- Carries the switchgear of an air shower, upright in a closed, dry compartment that is never wiped down.
- It must come out complete through an opening 700 mm wide and 289 mm high.
- Datum: the plate's centre; seen from the front, x to the left, y down.
- Two brackets hold it, with M5 nuts at x ±335, y ±90. Nothing supports it between them.
- A 460 mm top-hat rail is centred at (-80, 0), and two wiring ducts of the same length at (-80, ±110). Each has M4 screws at its middle and 200 mm to either side.
- A circuit board is centred at (268, 25), on M3 standoffs at 140 x 90 mm.
- An M6 earth stud stands at (-332, -64).
- Load: 3 kg of gear, and breakers worked by hand.
- All screws are driven from the front. 300 a year.

The compartment is dry and unseen, so galvanised sheet will do where the booth's surfaces need stainless. I take 1.5 mm, laser-cut.

The opening sets the outline: 690 x 280 leaves 10 mm in width and 9 in height. The 670 mm between brackets sets the section. Flat, the sheet would spring whenever a breaker is switched. Folding both long edges back by 16 mm raises its second moment from about 80 to 3400 mm⁴, some forty times. The folds point away from the gear, so the front stays flat from edge to edge.

Nobody can reach behind the plate once it is in. Rail and ducts therefore screw into clinch nuts, in nine 5.4 mm holes. The board's standoffs press into four 4.2 mm holes and the earth stud into one of 6 mm. Four 5.5 mm holes pass the bracket screws.

The part in OpenSCAD (millimetres):

```openscad
// Mounting plate. Its long edges are folded back, and carry it from bracket to bracket. It passes the compartment's 700 x 289 opening with its gear on.

$fn = 96;

CLEAR_M5 = 5.5;
CLINCH_HOLE_M4 = 5.4;
STANDOFF_D_M3 = 4.2;
MOUNTING_PLATE = [690, 280];
MOUNTING_T = 1.5;
MOUNTING_FLANGE = 16;
MOUNTING_SCREWS = [670, 180];
RAIL_X = -80;
RAIL_SCREW_PITCH = 200;
DUCT_Y = 110;
EARTH_AT = [-332, -64];
EARTH_D = 6;
BOARD_AT = [268, 25];
BOARD_SCREWS = [140, 90];
eps = 0.01;

function grid(pitch, columns = 2, rows = 2) =
    [for (i = [0 : columns - 1], j = [0 : rows - 1])
        [(i - (columns - 1) / 2) * pitch.x, (j - (rows - 1) / 2) * pitch.y]];

function on(seats, spots) = [for (seat = seats, spot = spots) seat + spot];

RAIL_SCREWS = grid([RAIL_SCREW_PITCH, 0], 3, 1);
DUCTS = on([[RAIL_X, 0]], grid([0, 2 * DUCT_Y], 1));

module pierce(spots, d, reach = 5) {
    for (spot = spots)
        translate(spot) cylinder(d = d, h = 2 * reach, center = true);
}

// Block below y = 0, with its two top corners rounded
module round_top(width, depth, r) {
    hull() {
        for (side = [-1, 1])
            translate([side * (width / 2 - r), -r]) circle(r);
        translate([-width / 2, -depth]) square([width, depth - r]);
    }
}

// Section of a folded sheet, with its flanges down and an inner bend radius of t
module channel(width, depth, t) {
    difference() {
        round_top(width, depth, 2 * t);
        translate([0, -t]) round_top(width - 2 * t, depth - t + eps, t);
    }
}

difference() {
    rotate([90, 0, 90])
        linear_extrude(MOUNTING_PLATE.x, center = true)
            channel(MOUNTING_PLATE.y, MOUNTING_FLANGE, MOUNTING_T);
    pierce(grid(MOUNTING_SCREWS), CLEAR_M5);
    pierce(on(concat([[RAIL_X, 0]], DUCTS), RAIL_SCREWS), CLINCH_HOLE_M4);
    pierce(on([BOARD_AT], grid(BOARD_SCREWS)), STANDOFF_D_M3);
    pierce([EARTH_AT], EARTH_D);
}
```
